A plastic lid closes the end of a robot joint and must keep out dust and splashing water (IP54). The housing is a round barrel, 117 mm outside with a 4 mm wall, cut off by a plane tilted 20° to its axis's normal. The lid's edge lies parallel to that cut. Seen along the barrel's axis, the edge runs from 112.2 to 118.2 mm in diameter. Screws pull the lid down on hard stops, which leave a gap of 2.0 mm between lid and housing, give or take the moulding's warp. The lid is light and its screws are few, so the seal must not need much force. It is opened only for service. Quantity: 18,000 a year.

The gap is set by stops, so the seal has to fill it softly and follow a warped lid. Foam does this with little force, where solid rubber would bow the plastic between screws. It must be closed-cell foam: at so light a squeeze, water can soak through open cells.

I use 3 mm sheet. The 2.0 mm gap squeezes it by about a third, which leaves travel both ways for warp. The strip is 3.2 mm wide and lies within the housing's 4 mm wall, so it does not hang into the joint. Laid on loose, so limp a strip would slip off before the lid is on: the rim has no groove, and on two of the arm's three large joints it stands nearly upright. So I order the sheet with adhesive on one face, and the gasket is stuck to the housing's rim, wiped free of grease. The face toward the lid is plain, so that the gasket stays on the housing when the lid comes off for service.

A round barrel cut at 20° gives an oval: 117 mm one way and 117 / cos 20° = 124.5 mm the other. I draw it as four arcs that run smoothly into each other, with the inner edge parallel to the outer. A steel-rule die is easily bent to plain arcs, and cuts the gasket from flat sheet in one stroke.

The model, in build123d:

```python
"""Large lid gasket: closed-cell foam, with adhesive on the face toward the housing."""

import math
from dataclasses import dataclass
from build123d import *

UPPER_ARM_OFFSET = 138
CORD, GLAND = 1.5, (1.2, 2)  # an O-ring's cord, and the depth and width of its groove: squeezed 20%, filled 74%
CLAMP_ROOM = 6.3
NECK_DROP = 2.5
BAND = 1.3


@dataclass(frozen=True)
class Coupling:
    name: str
    band: float  # radius over the flat ring
    teeth: int
    tube_d: float  # the arm tube that ends in it
    flare: float  # length of that tube's cone
    dowel: float  # angle from the key tooth to that tube's dowels

    clamp = property(lambda c: c.band - BAND)
    screw = property(lambda c: c.band - 6.7)
    ridge = property(lambda c: c.band - 11)
    neck = property(lambda c: c.ridge - NECK_DROP)
    socket = property(lambda c: c.neck - 3)
    bore = property(lambda c: c.socket - 3)
    seat_d = property(lambda c: c.tube_d - 2 * (TUBE_WALL - TUBE_BORED))


ARM_COUPLING = Coupling("Large", band=58, teeth=16, tube_d=86, flare=14, dowel=180)
TUBE_WALL = 3
TUBE_BORED = 0.5
NECK_BORE = 66
NECK_ROOM = 3.1
BEARING_TOP = 0.5
WASHER_AT = 2.5
WASHER = 1
SHIM = 1
SHAFT_FLAT = 0.6
STAR = 1.5
STAR_AT = WASHER_AT + WASHER
SPRING_AT = STAR_AT + STAR + WASHER
CIRCLIP_TOP = 10.7
BOARD_AT = 22
BOARD = 1.6
SPACER = 6
PLATE = 1.5
SEAL = 4
SEAL_PLAY = 0.5
PRELOAD = 1.4
TUBE_SEAT = 9
WEAR_RING = 2.5
SHIELD = 0.5
GASKET = 3
GASKET_WIDTH = 3.2


@dataclass(frozen=True)
class Module:
    """A joint: z runs from the output toward the lid, the fixed port looks along +x, and the two axes cross at the origin."""
    name: str
    r: float  # barrel
    wall: float
    blend: float  # between barrel and port
    out: float  # to the middle of the output's flat ring
    port: float  # to the middle of the port's flat ring
    rim: float  # the lid's slanted seat, on the axis
    slant: float
    top: float  # of the lid
    top_r: float
    top_edge: float
    posts: tuple  # angles of the lid screws
    post_r: float
    gear_face: float  # output face of the gear
    gear_seat: float
    floor: float
    gear: tuple  # diameters: outer ring, output ring, cam
    gear_ring: float  # length of the outer ring
    gear_seal: float  # bore of the O-ring behind it
    cam: float  # length of the wave generator
    gear_screws: tuple  # thread, length, count, circle
    flange_screws: tuple
    cam_screws: tuple  # none: it is keyed, and clamped by the front bearing
    cam_hub: tuple  # the shaft's seat and collar for it
    wear_d: float
    motor: tuple  # diameters: stator, air gap, rotor bore
    stack: float
    coil: float  # height of the end windings
    bearing: tuple  # bore, outside, width
    preload: tuple  # wave washer behind the front bearing: bore, sheet, newtons
    seal_case: float  # of the front seal
    circlip: tuple  # DIN 471: thickness, groove, width, lugs
    clutch: tuple  # spring and washers on the brake star: outside, free height, newtons
    shaft_bore: float
    tube: tuple  # outside, bore
    deck: float
    pin: tuple  # radius and angle of the brake pin
    ribs: tuple
    encoder: tuple  # motor ring: bore, outside, pole pairs
    nonius: tuple  # output ring: bore and outside of its two tracks, pole width
    board_r: float
    plugs: tuple  # name, x, y and angle of each: motor, power and data to the port, power and data to the cable tube
    rise: float  # x of the wires that come up from the port
    seats: tuple  # angles of the three wires in the cable tube
    bay: tuple  # x and half width of the cover plate's opening
    grommet: tuple  # its hole in the panel, flanges
    lead_hole: float
    wire: float
    rated: float
    peak: float
    drop: float = 0  # by which a longer barrel sets the works further from the lid

    clamped = property(lambda m: m.name == "Large")
    room = property(lambda m: CLAMP_ROOM if m.clamped else NECK_ROOM)
    port_r = property(lambda m: m.r - 1)
    port_bore = property(lambda m: ARM_COUPLING.bore if m.clamped else NECK_BORE / 2)
    mouth = property(lambda m: m.room - m.out)
    wear_seat = property(lambda m: m.mouth + WEAR_RING)
    sleeve_r = property(lambda m: m.motor[0] / 2 + m.wall)
    seal_d = property(lambda m: m.bearing[0] + 3)
    brake_d = property(lambda m: m.bearing[0] - 1)
    flats = property(lambda m: m.brake_d - 2 * SHAFT_FLAT)
    circlip_at = property(lambda m: CIRCLIP_TOP - m.circlip[0])
    spring_height = property(lambda m: m.circlip_at - SHIM - SPRING_AT)
    boss_r = property(lambda m: m.bearing[1] / 2 + 3.5)
    shoulder_d = property(lambda m: m.bearing[1] - 3)
    pilot_end = property(lambda m: m.gear_face + FLANGE_PILOT)
    pilot_d = property(lambda m: m.gear[2] + 1.5)
    flange_groove = property(lambda m: m.pilot_d - 2 * GLAND[0])
    flange_seal = property(lambda m: math.floor(m.flange_groove))
    shield_d = property(lambda m: m.gear_seal + 2 * CORD)
    shield_seat = property(lambda m: m.gear_seat + GLAND[0] + SHIELD)
    waist = property(lambda m: m.motor[2] + 2)
    front_bearing = property(lambda m: m.pilot_end - m.bearing[2])
    front_seal = property(lambda m: m.front_bearing - PRELOAD - SEAL_PLAY - SEAL)
    rear_bearing = property(lambda m: m.deck + BEARING_TOP - m.bearing[2])
    rear_seal = property(lambda m: m.rear_bearing - 1 - SEAL)
    hub_end = property(lambda m: m.front_seal - TUBE_SEAT)
    tube_seat = property(lambda m: m.tube[0] - 0.5)
    stack_top = property(lambda m: m.rear_seal - 1)
    leads_at = property(lambda m: m.stack_top + m.coil + m.wire / 2 + 0.2)
    lead_spots = property(lambda m: [k * (m.wire + 0.8) for k in (-1, 0, 1)])
    cam_seat = property(lambda m: m.pilot_end + 1 + m.cam)
    board_top = property(lambda m: m.deck + BOARD_AT + BOARD)
    plate_top = property(lambda m: m.board_top + SPACER + PLATE)


LARGE = Module("Large", r=58.5, wall=4, blend=7, out=65, port=UPPER_ARM_OFFSET - 65, rim=39, slant=20, top=70, top_r=52.5, top_edge=8,
               posts=(45, 135, 225, 315), post_r=48, gear_face=-53, gear_seat=-21, floor=9, gear=(110, 82, 61), gear_ring=22, gear_seal=88, cam=10,
               gear_screws=(4, 30, 12, 102), flange_screws=(4, 12, 12, 74), cam_screws=(3, 12, 4, 37), cam_hub=(28, 44), wear_d=113,
               motor=(76, 52, 30), stack=20, coil=5, bearing=(25, 37, 7), preload=(30.6, 0.5, 150), seal_case=32, circlip=(1.2, 22.9, 3, 4.4), clutch=(36, 4.4, 390),
               shaft_bore=20.5, tube=(19, 16), deck=18, pin=(43, 180), ribs=(105, 135, 165, 195, 225, 255), encoder=(42, 50, 56), nonius=(20, 34, 1.5), board_r=52.5,
               plugs=(("Motor plug", 34, -13.5, 0), ("Power plug", 34, 11, 0), ("Data plug", 34, 21, 0), ("Power plug", 34, -1, 0), ("Data plug", 22, 14, 0)),
               rise=48, seats=(240, 0, 120), bay=(17, 25), grommet=(12, 16), lead_hole=10, wire=2.2, rated=108, peak=150)
FLANGE_PILOT = 6.5
CUT = Mode.SUBTRACT


def polar(r, degrees):
    return r * math.cos(math.radians(degrees)), r * math.sin(math.radians(degrees))


def figure(points, plane=Plane.XZ):
    """A closed outline; a point with a third number is reached by an arc of that radius."""
    with BuildSketch(plane) as sketch:
        with BuildLine():
            for a, b in zip(points, [*points[1:], points[0]]):
                if len(b) == 3:
                    RadiusArc(a[:2], b[:2], b[2])
                elif math.dist(a[:2], b) > 1e-6:
                    Line(a[:2], b)
        make_face()
    return sketch.sketch


def oval_corners(m, r):
    """The rim's oval as four arcs: (x, y) where an end arc meets a side arc, the end arcs' radius and the side arcs'."""
    a = m.r / math.cos(math.radians(m.slant))
    chord = math.hypot(a, m.r)
    end, side = chord * (chord - a + m.r) / (2 * a), chord * (chord + a - m.r) / (2 * m.r)
    x, y = polar(end + r - m.r, math.degrees(math.atan2(a, m.r)))
    return (a - end + x, y), end + r - m.r, side + r - m.r


def oval_arcs(m, r):
    (x, y), end, side = oval_corners(m, r)
    return [(x, y, -end), (-x, y, -side), (-x, -y, -end), (x, -y, -side)]


m = LARGE

with BuildPart() as gasket:
    extrude(figure(oval_arcs(m, m.r), Plane.XY), GASKET, dir=(0, 0, 1))
    extrude(figure(oval_arcs(m, m.r - GASKET_WIDTH), Plane.XY), GASKET, dir=(0, 0, 1), mode=CUT)

result = gasket.part
```
